- A robot's forearm turns in a fork. On one side the drive carries it; this part is the stub that runs in a ball bearing in the other cheek.
- Datum: the elbow axis, measured outward from the arm's mid-plane.
- Forearm: recess 39 mm in diameter, floor at 24.5, rim at 25.5. Six M3 screws on a 28 circle come from outside, pass through this part and the forearm, and end in the drive. Their heads are 5.5 mm across and 3 high.
- The cheek's inner face is at 31.5, and the screw heads must pass it as the elbow turns 175°.
- Bearing: 15 x 24 x 5, from 31.5 to 36.5, fixed in the cheek. The stub must slide in it endways, so that the fork isn't strained.
- Load at most 1,400 N across the stub: 34 N m over 24 mm between the bearings.
- 150 a year.

Between forearm and cheek there are 7 mm for a plate and its screw heads. A plate 3 mm thick puts the heads' tops at 30.5, 1 mm short of the cheek, so no counterbores are needed. Its rim, 38.96 mm in diameter, centres it in the forearm's recess.

The journal is 14.99 mm, a sliding fit in the bearing's bore. Its shoulder of 17.5 mm ends at 31.0, where the journal starts: that leaves 0.5 mm of float outward. A shoulder that ends at 31.5 has no gap to the inner ring, so if drive, forearm and plate together come out any longer than nominal, it pushes on the bearing and strains the fork.

Strength is ample: 1,400 N acts 6.5 mm from the plate, and 9.1 N m on a 17.5 mm root gives 17 MPa. The fit matters more than the stress, so rim and journal are turned from 7075 bar on one axis. Then the six 3.4 mm holes are drilled.

CAD program (CadQuery, mm):

```python
"""Elbow trunnion."""

import cadquery as cq

OUTPUT_PILOT = 39
OUTPUT_PCD = 28
SLIP = 0.04
TIGHT = 0.02
FORK_IN = 31.5
FOREARM_SIDE = -25.5

SUPPORT_BORE = 15
SUPPORT_W = 5
FLOAT = 0.5  # from the shoulder to the bearing's inner ring


def journal(body, root):
    """The stub on which a fork's far bearing floats, from root to beyond the cheek's inner face."""
    d, end = SUPPORT_BORE - TIGHT / 2, FORK_IN + SUPPORT_W
    shoulder = FORK_IN - FLOAT
    return (
        body
        .faces(">Z").workplane()
        .circle(17.5 / 2).extrude(shoulder - root)
        .faces(">Z").workplane()
        .circle(d / 2).extrude(end - shoulder)
        .faces(">Z").edges().chamfer(0.4)
    )


TRUNNION_Z = -FOREARM_SIDE - 1


def trunnion_blank():
    pilot = OUTPUT_PILOT - SLIP
    flange = (
        cq.Workplane("XY", origin=(0, 0, TRUNNION_Z))
        .circle(pilot / 2).extrude(3)
        .faces("<Z").edges().chamfer(0.3)
    )
    return journal(flange, TRUNNION_Z + 3)


screws = (
    cq.Workplane("XY", origin=(0, 0, TRUNNION_Z))
    .polarArray(OUTPUT_PCD / 2, 0, 360, 6)
    .circle(3.4 / 2).extrude(3)
)

result = trunnion_blank().cut(screws)
```
